A robotic mower's electronics sit in a plastic tub closed by a plastic cover. This part keeps rain and dust out of the joint.

- The joint plane passes through x = -118, z = 199 mm and falls 6.5° forwards.
- The tub's rim has a groove 2 mm wide and 2.2 mm deep. Its centre line runs 2 mm inside this outline, mirrored about y = 0 (x, y, corner radius): (422, 50, 40), (400, 108, 40), (338, 181, 30), (235, 181, 40), (150, 152, 60), (-58, 152, 12), (-72, 160, 12), (-98, 160, 8), (-118, 144, 5), (-118, 73.5, 5), (-70, 73.5, 14).
- The cover's flat flange closes down on to the rim.
- Screws are up to 190 mm apart, so the cover must not be forced up between them.
- Protection IP54, outdoors; the cover is reopened for service.
- 10,000 a year.

With screws up to 190 mm apart, a stiff seal would bow the cover between them. I use soft silicone, which also recovers after the cover has been opened.

The strip is pressed as one endless ring in the shape of the groove. A cut cord would leave a butt joint to leak and would have to be coaxed round corners as tight as 3 mm.

The section is 1.3 mm wide and 2.8 mm high. It stands on the groove's floor and rises 0.6 mm above the rim, so closing the cover squeezes it by 0.6 / 2.8 = 21%. Rubber changes shape but hardly changes volume, so it needs room at the sides. The strip fills 1.3 x 2.8 = 3.6 mm² of the groove's 2 x 2.2 = 4.4 mm². The flange can therefore come right down on the rim, and the plastic, not the silicone, carries the screw force.

The part in build123d (millimetres):

```python
"""Seal strip."""

from math import atan2, cos, radians, tan
from build123d import *

BASE_WALL = 4
RIM_AT, RIM_SLOPE = (-118, 199), 6.5
RIM = [(422, 50, 40), (400, 108, 40), (338, 181, 30), (235, 181, 40), (150, 152, 60), (-58, 152, 12), (-72, 160, 12), (-98, 160, 8), (-118, 144, 5), (-118, 73.5, 5), (-70, 73.5, 14)]


def slope(angle):
    return tan(radians(angle))


def outline(corners, inset=0, plane=Plane.XY):
    """A closed outline through (x, y, corner radius), anticlockwise, set in by inset."""
    bends = []
    for before, (x, y, r), after in zip(corners[-1:] + corners[:-1], corners, corners[1:] + corners[:1]):
        here = Vector(x, y)
        a, b = (here - Vector(*before[:2])).normalized(), (Vector(*after[:2]) - here).normalized()
        turn = atan2(a.cross(b).Z, a.dot(b))
        left = Vector(-a.Y - b.Y, a.X + b.X).normalized()
        here += left * (inset / cos(turn / 2))
        radius = max(r - inset * (1 if turn > 0 else -1), 0.4)
        run, bulge = radius * tan(abs(turn) / 2), radius * (1 / cos(turn / 2) - 1) * (1 if turn > 0 else -1)
        bends.append([plane.from_local_coords(p) for p in (here - a * run, here + left * bulge, here + b * run)])
    return Wire([e for bend, following in zip(bends, bends[1:] + bends[:1]) for e in (Edge.make_three_point_arc(*bend), Edge.make_line(bend[2], following[0]))])


def both_sides(half):
    return half + [(x, -y, *rest) for x, y, *rest in half[::-1]]


def rim_z(x):
    return RIM_AT[1] - (x - RIM_AT[0]) * slope(RIM_SLOPE)


def rim_plane(rise=0):
    return Plane((0, 0, rim_z(0) + rise), x_dir=(1, 0, -slope(RIM_SLOPE)), z_dir=(slope(RIM_SLOPE), 0, 1))


def on_rim(half, inset, rise):
    """A plan outline laid on the sloping joint between base and cover."""
    return outline([(x / cos(radians(RIM_SLOPE)), y, r) for x, y, r in both_sides(half)], inset, rim_plane(rise))


def rim_slab(inset, low, high):
    return Solid.extrude(Face(on_rim(RIM, inset, low)), (0, 0, high - low))


def seal_ring(width, low, high):
    middle = BASE_WALL / 2
    return rim_slab(middle - width / 2, low, high) - rim_slab(middle + width / 2, low - 1, high + 1)


# It stands 0.6 proud of its groove: squeezed by a fifth
with BuildPart() as seal:
    add(seal_ring(1.3, -2.2, 0.6))

result = seal.part
```
